Top half of a blotter's case, and its spill tray. Datum: bench, middle plane, 220 mm ahead of the back; y rearward, z up.

- Lower case: 300 x 440 mm, joint at z 117.5, and at the front down the slope, 2.5 mm under the panel's face. Eight 3.5 mm screws rise at x ±130: y -180 (seat z 48), y -62, 10, 165 (z 88).
- Stack trays: middles x ±72.5, on z 105. End tabs rest on z 110, 105 to 124 mm either side of y 57.
- Latch blocks: x 0, ±134.75, on z 105; M4 screws at y -11, 125.
- Hinge posts, 27 x 24 mm: 33 to 60 mm either side of each tray's middle, y 202, z 110; two M4 screws each.
- Lid bumpers: z 118, y -67, 41 mm either side.
- Steel backing plate: top z 102.5.
- Control panel: 282 x 137 mm, tilted 47°, centred y -170, z 77; hooks at ±120, ±48, gripping 10 mm deep.
- Two boards hang at z 92, each on four 2.9 mm screws: 41 mm either side of each tray's middle, y 30, 140.
- Wires come down inside the left posts, 52 mm left of each tray's middle. A clip holds them at z 86, on a 3.5 mm screw 27.5 mm left of the middle, y 170.

100 mL of buffer must stay above. 3,000 yearly.

One closed pan has to carry everything that stands in the wet, so I mould case top and pan as a single piece in PC-ABS V0. It has 2.5 mm walls, 2 mm at the pan's sides and back, with 1° draft, or 0.6° on the screws' long bosses and holes, and an open-and-shut mould forms it.

The pan's floor lies at z 105 and rests on the steel plate. Every M4 screw passes through a boss or plinth that opens at z 110, 5 mm above the floor. Each has a gland 7.8 mm wide and 1.2 mm deep, which squeezes a 1.5 mm O-ring by 20%. The wire holes stand higher still, at z 114.

The outer half of the wall hangs 3 mm over the lower case, so drips run off outside. Down each side of the sloping face, a lip lies inside the lower case's wall.

Pedestals at both ends of each station carry the tray's tab either way round, and a ringed plus, 0.4 mm deep, marks its place. Bosses reach down to the case screws, the boards and the wires' clips, and four catches take the panel's hooks.

CAD program (CadQuery, mm):

```python
"""Deck."""

import math
import cadquery as cq

SIDES = (-1, 1)
WALL, DRAFT, LEAST_DRAFT, PLAY = 2.5, 1, 0.6, 0.2
SLOPE = math.tan(math.radians(DRAFT))
BOSS_D = 7.5
PILOT_D = 2.8
SMALL_BOSS_D, SMALL_PILOT_D = 6.5, 2.3  # for 2.9 thread-forming screws
M4_CLEAR = 4.5
GLAND_D = 7.8
GLAND_H = 1.2
WIDTH = 300
REAR = 220
FLOOR_Z, DECK_Z, BROW_Z = 4, 120, 130
SEAM_Z = DECK_Z - WALL
LAP, SKIRT_T = 3, (WALL - PLAY) / 2  # the deck's skirt hangs over a tongue on the tub
CHIN_Y, BROW_Y = -206, -87
FACE_Y, FACE_Z, FACE_TILT, FACE_H, FACE_R, FACE_EDGE = -170, 77, 47, 146, 28, 6
FACE = cq.Plane(
    origin=(0, FACE_Y, FACE_Z),
    xDir=(1, 0, 0),
    normal=(0, -math.sin(math.radians(FACE_TILT)), math.cos(math.radians(FACE_TILT))),
)
PAN_W, PAN_Y, PAN_Z, PAN_WALL = 290.4, (-73, 214.8), 105, 2
STATION_X, STATION_Y = 72.5, 57
STATIONS = (-STATION_X, STATION_X)
PEDESTAL_W, PEDESTAL_FROM, PEDESTAL_TO, PEDESTAL_Z, MARK_Y = 24, 105, 124, 110, 118
PLINTH_Z = 110  # no hole in the pan opens lower
LAND_Z = 118  # where the lid's bumpers come down
PILLARS = {(s * 130, y): top for s in SIDES for y, top in ((-180, 48), (-62, 88), (10, 88), (165, 88))}  # place: height
HOOK_U, HOOK_V, HOOK_W, HOOK_L = 120, 48, 10, 10
BUMPERS = [(s * 41, -67) for s in SIDES]
HINGE_Y = 202
POST_X = 33
POST_W = 27
POST_R = 11.5
POST_SCREWS = [(4, s * 7.5) for s in SIDES]
HINGE_SCREWS = [(station + s * (POST_X + x), HINGE_Y + y) for station in STATIONS for s in SIDES for x, y in POST_SCREWS]
WIRE_X = -52
WIRE_HOLE = 8
BUSH_D = 11
BAY_W = 105
SIDE_BLOCK_W = 19.5
BLOCK_SCREW_Y = 68
BLOCK_X = [s * (STATION_X + (BAY_W + SIDE_BLOCK_W) / 2) for s in (-1, 0, 1)]
BLOCK_SCREWS = [(x, STATION_Y + s * BLOCK_SCREW_Y) for x in BLOCK_X for s in SIDES]
BED_SCREWS = BLOCK_SCREWS + HINGE_SCREWS
BED_T = 2.5
BED_Z = PAN_Z - WALL - BED_T
BUSHES, BUSH_ENDS = [(station + WIRE_X, HINGE_Y) for station in STATIONS], (PLINTH_Z + 4, BED_Z - 1)
POWER_Y = 85
POWER_Z = 92
POWER_HOLES = [(s * 41, t * 55) for s in SIDES for t in SIDES]
POWER_SCREWS = [(x, POWER_Y + y) for x, y in POWER_HOLES]
CLIP_REACH = 10.5
DECK_CLIP = (-38, 170)
DECK_CLIP_Z = 86
DECK_CLIP_SCREWS = [(station + DECK_CLIP[0] + CLIP_REACH, DECK_CLIP[1]) for station in STATIONS]


def pad(width, y0, y1, z0, z1, r, x=0, draft=DRAFT):
    """A rounded block from z0 to z1, narrowing on its way."""
    plane = cq.Plane(origin=(x, (y0 + y1) / 2, z0), xDir=(1, 0, 0), normal=(0, 0, 1 if z1 > z0 else -1))
    oblong = cq.Sketch().rect(width, abs(y1 - y0)).vertices().fillet(r)
    return cq.Workplane(plane).placeSketch(oblong).extrude(abs(z1 - z0), taper=draft)


def pegs(places, d, start, end, draft=0):
    """A round boss or hole at each place."""
    high = abs(end - start)
    base, way = cq.Vector(0, 0, start), cq.Vector(0, 0, 1 if end > start else -1)
    if draft:
        peg = cq.Solid.makeCone(d / 2, d / 2 - high * math.tan(math.radians(draft)), high, base, way)
    else:
        peg = cq.Solid.makeCylinder(d / 2, high, base, way)
    return cq.Workplane("XY").pushPoints(places).eachpoint(lambda loc: peg.moved(loc))


def across(points):
    """A side view (y, z), extruded to both sides."""
    return cq.Workplane("YZ").polyline(points).close().extrude(WIDTH, both=True)


def in_stations(places):
    return [(station + x, y) for station in STATIONS for x, y in places]


def on_face(v, w):
    """The (y, z) of a point v up the sloping face and w out of it."""
    return FACE.toWorldCoords((0, v, w)).toTuple()[1:]


def case_form(inset=0):
    """The outside of the base, or what lies an inset within it."""
    def section(top, bottom, top_r, bottom_r):
        corners = [(s * (WIDTH / 2 - inset - (SEAM_Z - z) * SLOPE), y, z) for s, (y, z) in ((-1, top), (-1, bottom), (1, bottom), (1, top))]
        middle = (top[1] + bottom[1]) / 2
        face = cq.Face.makeFromWires(cq.Wire.makePolygon(corners, close=True))
        face = face.fillet2D(top_r - inset, [v for v in face.Vertices() if v.Z > middle])
        return face.fillet2D(bottom_r - inset, [v for v in face.Vertices() if v.Z < middle]).outerWire()

    top, bottom, back, brow = BROW_Z - inset, FLOOR_Z + inset, REAR - inset, BROW_Y - 0.4 * inset
    loft = cq.Solid.makeLoft([
        section(on_face(FACE_H / 2 - 0.45 * inset, -inset), on_face(0.7 * inset - FACE_H / 2, -inset), FACE_R, FACE_R),
        section((BROW_Y - 3, top), (CHIN_Y + 0.6 * inset, bottom), 16, 32),
        section((back, top), (back - 2, bottom), 8, 30)], True)
    step = BROW_Z - DECK_Z
    return (
        cq.Workplane(obj=loft.clean())
        .faces(">Y").edges().fillet(5 - inset)
        .faces(cq.selectors.NearestToPointSelector((0, FACE_Y, FACE_Z))).edges().fillet(FACE_EDGE - inset)
        .cut(across([(brow - step, top + step), (brow + step, top - step), (REAR + 5, top - step), (REAR + 5, top + step)]))
    )


def under_seam():
    """All that lies below the joint between tub and deck."""
    nose = on_face(-FACE_H, -WALL)
    return across([nose, (2 * REAR, nose[1]), (2 * REAR, SEAM_Z), (BROW_Y - 12, SEAM_Z), on_face(FACE_H / 2 - FACE_R - 1, -WALL)])


def pan_room(grow=0):
    """The spill pan, less the pedestals that locate the trays' tabs, the hinge posts' plinths and the lands for the lids' bumpers."""
    front, rim = PAN_Y[0] - 9, min(grow, PAN_WALL)
    room = pad(PAN_W + 2 * rim, PAN_Y[0] - grow, PAN_Y[1] + rim, DECK_Z + (-1 if grow else 1), PAN_Z - grow, 6 + grow)
    for x in STATIONS:
        for s in SIDES:
            room = room.cut(pad(PEDESTAL_W + 2 - 2 * grow, STATION_Y + s * (PEDESTAL_FROM + grow), STATION_Y + s * (PEDESTAL_TO - grow), PAN_Z - grow, PEDESTAL_Z - grow, 4 - grow, x, 10))
            room = room.cut(pad(POST_W + 3 - 2 * grow, HINGE_Y - POST_R - 2 + grow, REAR + 5, PAN_Z - grow, PLINTH_Z - grow, 3.5 - grow, x + s * (POST_X + POST_W / 2)))
    for x, y in in_stations(BUMPERS):
        room = room.cut(pad(18 - 2 * grow, front, y + 7 - grow, PAN_Z - 3, LAND_Z - grow, 4 - grow, x))
    return room


def panel_opening():
    reach = HOOK_V + HOOK_W / 2 + PLAY
    (y0, z0), (y1, z1) = on_face(-reach, 0), on_face(reach, -WALL)
    low = z0 - 25
    return pad(2 * (HOOK_U + PLAY + (z1 - low) * SLOPE), y0 - (z0 - low) * SLOPE, y1 + (z1 - low) * SLOPE, low, z1 + 6, 2.2)


def face_lips():
    """A lip down each side of the sloping face lies inside the tub's wall."""
    (y0, z0), (y1, z1) = (on_face(s * (FACE_H / 2 - FACE_R - 2), -WALL) for s in SIDES)
    x = WIDTH / 2 - WALL - PLAY - (SEAM_Z - z0) * SLOPE
    section = cq.Wire.makePolygon([(x, y0, z0 + 1), (x - 0.1, y0, z0 - LAP), (x - 1.4, y0, z0 - LAP), (x - 1.5, y0, z0 + 1)], close=True)
    lip = cq.Solid.extrudeLinear(section, [], cq.Vector((z1 - z0) * SLOPE, y1 - y0, z1 - z0))
    return cq.Workplane(obj=lip).mirror("YZ", union=True)


under = PAN_Z - 1
skirt_form = case_form(SKIRT_T)

# the outer half of the wall, just under the seam, along the sides and the back
skirt = (
    cq.Workplane("XY", origin=(0, PAN_Y[0], SEAM_Z - LAP))
    .box(2 * WIDTH, 2 * REAR - PAN_Y[0], LAP, centered=(True, False, False))
    .cut(skirt_form)
)

deck = (
    case_form()
    .cut(case_form(WALL).add(under_seam().cut(skirt)))
    .union(pan_room(WALL))
    .union(face_lips())
    .cut(pan_room())
)

# a ringed plus shows where the tray's tab goes
mark = cq.Sketch().circle(4.5).circle(3.7, mode="s").rect(5, 1).rect(1, 5).clean()
deck = deck.cut(
    cq.Workplane("XY", origin=(0, 0, PEDESTAL_Z))
    .pushPoints(in_stations([(0, STATION_Y + s * MARK_Y) for s in SIDES]))
    .placeSketch(mark)
    .extrude(-0.4)
)

for v in (-HOOK_V, HOOK_V):  # catches for the bezel's hooks
    (y0, z0), (y1, z1) = on_face(v - HOOK_W, -HOOK_L), on_face(v + HOOK_W / 2, -HOOK_L)
    behind_face = cq.Workplane(FACE).workplane(offset=-HOOK_L).box(WIDTH, FACE_H, HOOK_L - 1, centered=(True, True, False))
    catch = pad(4, y0 - 4, y1, z1 + 14, z0 - 6, 1, HOOK_U + 1.5).intersect(behind_face)
    deck = deck.union(catch.mirror("YZ", union=True))
deck = deck.cut(panel_opening())

for (x, y), top in PILLARS.items():
    boss = pegs([(x, y)], BOSS_D, top + (16 if y > PAN_Y[0] else 20), top, LEAST_DRAFT)
    deck = deck.union(boss.intersect(skirt_form))
    deck = deck.cut(pegs([(x, y)], PILOT_D, top, top + 12, LEAST_DRAFT))
for places, boss_d, pilot_d, z in ((DECK_CLIP_SCREWS, BOSS_D, PILOT_D, DECK_CLIP_Z), (in_stations(POWER_SCREWS), SMALL_BOSS_D, SMALL_PILOT_D, POWER_Z)):
    deck = deck.union(pegs(places, boss_d, under, z, LEAST_DRAFT))
    deck = deck.cut(pegs(places, pilot_d, z, PAN_Z - WALL, LEAST_DRAFT))
deck = deck.union(pegs(BLOCK_SCREWS, 11, under, PLINTH_Z, DRAFT))
deck = deck.union(pegs(HINGE_SCREWS, 9, PLINTH_Z - 1, PAN_Z - WALL, DRAFT))
for z in BUSH_ENDS:  # bushes keep the wires from spills and from the bed's edge
    deck = deck.union(pegs(BUSHES, BUSH_D, PLINTH_Z - 1, z, DRAFT))
deck = (
    deck.cut(pegs(BUSHES, WIRE_HOLE, *BUSH_ENDS, DRAFT))
    .cut(pegs(BED_SCREWS, M4_CLEAR, PLINTH_Z, BED_Z, LEAST_DRAFT))
    .cut(pegs(BED_SCREWS, GLAND_D, PLINTH_Z, PLINTH_Z - GLAND_H))
)

result = deck
```
